A heated laboratory cabinet needs its outer top and both sides, fitting round front and back sheets that are 1266.8 mm wide, reach 558.4 mm above the steel deck and have outer faces 686 mm apart. Measured back from the front and up from the deck, it passes six M12 stacking bolts (22 mm in from each side, at 89, 343 and 597 mm) and three M6 bolts (at 665 mm, on centre and 254 mm either side); its right side takes a removable 520 x 495 mm service panel (125 to 645 back, 25 to 520 up) on four M4 clinch nuts (135 and 635 back, 75 and 470 up), a 30.2 x 22.2 mm snap-in switch (85, 90), a nine-pin socket (85, 40) and two 13 mm fuse holders (580 and 615, 533). Ten 4.8 mm tapping screws rise through the deck 16 mm in from the sides, at 68, 205.5, 343, 480.5 and 618 mm, separate posts carry the stacked units, and 400 are needed a year.

The cabinet wants a smooth skin that carries no stacking load, so 1.5 mm DC01 sheet is enough. One laser-cut blank, just under 2.5 m long, is bent four times into a portal. This saves the two long corner welds that a separate top and sides would need.

With 0.1 mm of room round the end sheets, the outside comes to 1270 x 560 mm. Flanges 40 mm wide turn inward at the foot and give the deck screws their 3.8 mm pilot holes.

The service opening is 480 x 455 mm, so the panel laps it by 20 mm all round and hides the cut edge. Its corners have a 10 mm radius. The bolt holes on top are 13.5 and 6.6 mm, with clearance for the units' alignment.

The blank is too large to tumble, so its open edges are broken 0.3 mm by hand before bending. Three slits 1.2 mm wide run along the left wall. Powder coating follows welding.

CAD program (CadQuery, mm):

```python
"""Hood. The front is at x = 0, with x negative toward the back; the left side is at y = 0 and the top of the deck at z = 140."""

import cadquery as cq

SIDES = (-1, 1)
CLEAR = {2.9: 3.2, 3: 3.4, 3.5: 4, 4: 4.5, 4.2: 4.5, 4.8: 5.5, 5: 5.5, 6: 6.6, 8: 9, 12: 13.5}  # hole for each screw
PILOT = {2.9: 2.2, 3.5: 2.7, 4.2: 3.3, 4.8: 3.8}  # core hole for each tapping screw
EDGE_BREAK = 0.3  # by hand, on the open cut edges of pieces that are too large to tumble
CLINCH = {4: (5.4, 7.9, 2), 5: (6.4, 8.7, 2), 6: (8.7, 11, 4)}  # shank, body and height of each clinch nut
DEPTH, WIDTH, DECK_Z, TOP_Z = 686, 1270, 140, 700
X_MID, Y_MID = -DEPTH / 2, WIDTH / 2
SHELL_T = 1.5
FLANGE = 40
SLIT = 1.2
SLIT_IN = 36
SIDE_SLITS = [  # ends of each slit, in x and z
    ((-645, TOP_Z - SLIT_IN), (-53, TOP_Z - SLIT_IN)),
    ((-DEPTH + SLIT_IN, 151), (-DEPTH + SLIT_IN, 634)),
    ((-SLIT_IN, 151), (-SLIT_IN, 661)),
]
PANEL_X, PANEL_Z, PANEL_LAP = (-645, -125), (165, 660), 20  # service panel on the right
PANEL_SCREWS = [(x, z) for x in (PANEL_X[0] + 10, PANEL_X[1] - 10) for z in (PANEL_Z[0] + 50, PANEL_Z[1] - 50)]
BASE_L = 614
STACK_PITCH = 254
STACK_IN = 22
STACK = [k * STACK_PITCH for k in (-1, 0, 1)]
STOP_X = X_MID - BASE_L / 2 - 15
TOP_PLUGS = [(X_MID + x, y) for y in (STACK_IN, WIDTH - STACK_IN) for x in STACK]
REAR_PLUGS = [(STOP_X, Y_MID + y) for y in STACK]
DECK_SCREWS = [(X_MID + k * 137.5, y) for y in (16, WIDTH - 16) for k in range(-2, 3)]
SWITCH, SWITCH_CUT = (-85, 230), (30.2, 22.2)
FUSES, FUSE_HOLE = [(x, 673) for x in (-615, -580)], 13
PORT, PORT_CUT, PORT_PITCH = (SWITCH[0], 180), (19, 11), 25  # nine-pin D socket
PORT_SCREWS = [(PORT[0] + s * PORT_PITCH / 2, PORT[1]) for s in SIDES]
REACH = 8


def right():
    """The right wall, drawn in x and z."""
    return cq.Workplane("XZ", origin=(0, WIDTH, 0))


def level(z):
    return cq.Workplane("XY", origin=(0, 0, z))


def holes(plane, points, d):
    return plane.pushPoints(points).circle(d / 2).extrude(REACH, both=True)


def block(inset, r):
    """A block along the hood, with round edges."""
    return (
        cq.Workplane("YZ", origin=(0, Y_MID, (DECK_Z + TOP_Z) / 2))
        .rect(WIDTH - 2 * inset, TOP_Z - DECK_Z - 2 * inset)
        .extrude(-DEPTH)
        .edges("|X")
        .fillet(r)
    )


# Bent sheet, open between the two bottom flanges
hood = (
    block(0, 2 * SHELL_T)
    .cut(block(SHELL_T, SHELL_T))
    .cut(cq.Workplane("XY").box(2 * DEPTH, WIDTH - 2 * FLANGE, 20).translate((X_MID, Y_MID, DECK_Z)))
)

for (x0, z0), (x1, z1) in SIDE_SLITS:
    hood = hood.cut(
        cq.Workplane("XZ")
        .center((x0 + x1) / 2, (z0 + z1) / 2)
        .rect(x1 - x0 or SLIT, z1 - z0 or SLIT)
        .extrude(REACH, both=True)
    )

panel_window = (
    right()
    .center(sum(PANEL_X) / 2, sum(PANEL_Z) / 2)
    .rect(PANEL_X[1] - PANEL_X[0] - 2 * PANEL_LAP, PANEL_Z[1] - PANEL_Z[0] - 2 * PANEL_LAP)
    .extrude(REACH, both=True)
    .edges("|Y")
    .fillet(10)
)
hood = (
    hood.cut(panel_window)
    .cut(holes(level(TOP_Z), TOP_PLUGS, CLEAR[12]))
    .cut(holes(level(TOP_Z), REAR_PLUGS, CLEAR[6]))
)

# Break the cut edges at both ends, then those of the openings
hood = hood.faces("<X or >X").edges().chamfer(EDGE_BREAK)
rims = [edge for wall in hood.faces().vals() for wire in wall.innerWires() for edge in wire.Edges()]
hood = hood.newObject(rims).chamfer(EDGE_BREAK)

switch_window = right().center(*SWITCH).rect(SWITCH_CUT[1], SWITCH_CUT[0]).extrude(REACH, both=True)
port_window = right().center(*PORT).rect(*PORT_CUT).extrude(REACH, both=True).edges("|Y").fillet(2)
hood = (
    hood.cut(switch_window)
    .cut(port_window)
    .cut(holes(right(), PORT_SCREWS, CLEAR[3]))
    .cut(holes(right(), FUSES, FUSE_HOLE))
    .cut(holes(right(), PANEL_SCREWS, CLINCH[4][0]))
    .cut(holes(level(DECK_Z), DECK_SCREWS, PILOT[4.8]))
)

result = hood
```
